Needed: 22 a year of the part that anchors a servo's body to a plastic cube in an indoor robot. Heights are from the seat on the cube, widths from the servo's middle.

1. The servo body is 40.5 mm along its shaft and 20 mm wide. Its shaft is at height 37 mm, its near end at 7 mm.
2. Both shaft-side faces have M2 threads at heights 9.5 and 24 mm, 7.5 mm each side of the centreline. On each face a driver reaches only the two on one side of the centreline, and which side depends on the hinge. Heads are 1.6 mm high.
3. A 20 mm disc turns on each shaft end, from 21.5 mm outward. A fork turns with it, its inside faces at 25 mm.
4. The seat takes two M3 screws, diagonally at (-5, -5) and (5, 5) mm. The first has its head, 2.4 mm high, on the servo's side; the second comes up through the seat, to 4.5 mm above it. Two shoulders, 10 mm from the centreline, locate one edge.
5. The servo reacts with up to 2.45 N m about its shaft, either way. Its shaft must sit within 0.1 mm.

Two cheeks and a base grip the body from both faces and leave the shaft end free. I bend them from one 2 mm strip of aluminium 5052, cut by laser and 20 mm wide to meet the shoulders.

The inside is 40.8 mm, which leaves 0.15 mm a side for scatter in the bends; the screws spring the cheeks in. The cheeks are 26.5 mm high. That covers the upper screws at 24 mm and stops 0.5 mm short of the disc, whose edge comes down to 27 mm. The M2 heads stand at most 0.2 mm out of the cheeks, 22.6 mm from the middle and 2.4 mm inside the fork.

Each cheek has all four 2.1 mm holes, drilled after bending to place the shaft. Plain holes would miss the 0.1 mm: an M2 screw has 0.05 mm of play each way, and from the middle between two screws it is 7.25 mm to each but 20.25 mm to the shaft, so the servo could tip until its shaft is 0.05 x 20.25 / 7.25 = 0.14 mm off. So these holes have 90° countersinks, 4 mm across, on the cheeks' outsides, for countersunk M2 screws, which centre themselves. Each countersink is cut in one clamping with its hole, within 0.025 mm of its place, which leaves the shaft at most 0.025 x 20.25 / 7.25 = 0.07 mm off. I ask the designer who chooses the servo's screws for ISO 7046 M2 x 6, in place of those with heads 1.6 mm high. The screws in use are 14.5 mm apart, so the torque loads each with 2.45 / 0.0145 / 2 = 84 N. Four 3.4 mm holes in the base make the blank symmetrical, so it can be bent either face up. There is also a 5 mm eye in the base and an 8.5 mm one in each cheek.

The part in build123d (millimetres):

```python
"""Case bracket."""

from collections import namedtuple
from build123d import *

SERVO_H = 40.5
CASE_SCREW_X, CASE_SCREW_Y = 7.5, (13, 27.5)  # beside the case's middle, and back from the shaft
SHEET, BEND_R, BRACKET_W = 2, 2, 20
CHEEK_PLAY = 0.15  # takes up the scatter of the bends; the screws spring the cheeks in
CASE_HALF, CASE_REACH = SERVO_H / 2 + CHEEK_PLAY + SHEET, 37
CHEEK_H, CHEEK_R, CHEEK_EYE_D = 26.5, 1.5, 8.5
BASE_EYE_D = 5
SHELF_SCREW_Y = 5
CLEAR_M3 = 3.4
FIT_M2 = 2.1
SINK_M2 = 4  # for countersunk screws, which centre themselves and so place the shaft
Seat = namedtuple("Seat", "half holes inner outer")
CASE_SEAT = Seat(19, (-5, 5), (-5,), 5)


def channel(half, height):
    """A bent U about z, standing on z = 0, BRACKET_W wide."""
    with BuildSketch(Plane.XZ) as section:
        Rectangle(2 * half, height, align=(Align.CENTER, Align.MIN))
        fillet(section.vertices().group_by(Axis.Y)[0], BEND_R + SHEET)
        with Locations((0, SHEET)):
            RectangleRounded(2 * (half - SHEET), 2 * height, BEND_R, align=(Align.CENTER, Align.MIN), mode=Mode.SUBTRACT)
    extrude(section.sketch, BRACKET_W / 2, both=True)


with BuildPart() as part:
    channel(CASE_HALF, CHEEK_H)
    fillet(part.edges().filter_by(Axis.X).group_by(Axis.Z)[-1], CHEEK_R)
    with BuildSketch(Plane.YZ):
        with Locations((0, CASE_REACH - sum(CASE_SCREW_Y) / 2)):
            Circle(CHEEK_EYE_D / 2)
    extrude(amount=CASE_HALF, both=True, mode=Mode.SUBTRACT)
    with Locations([Plane((cheek * CASE_HALF, side * CASE_SCREW_X, CASE_REACH - y), z_dir=(cheek, 0, 0))
                    for cheek in (-1, 1) for y in CASE_SCREW_Y for side in (-1, 1)]):
        CounterSinkHole(FIT_M2 / 2, SINK_M2 / 2, 2 * SHEET, counter_sink_angle=90)
    with BuildSketch():
        Circle(BASE_EYE_D / 2)
        with Locations([(x, side * SHELF_SCREW_Y) for x in CASE_SEAT.holes for side in (-1, 1)]):
            Circle(CLEAR_M3 / 2)
    extrude(amount=SHEET, mode=Mode.SUBTRACT)

result = part.part
```
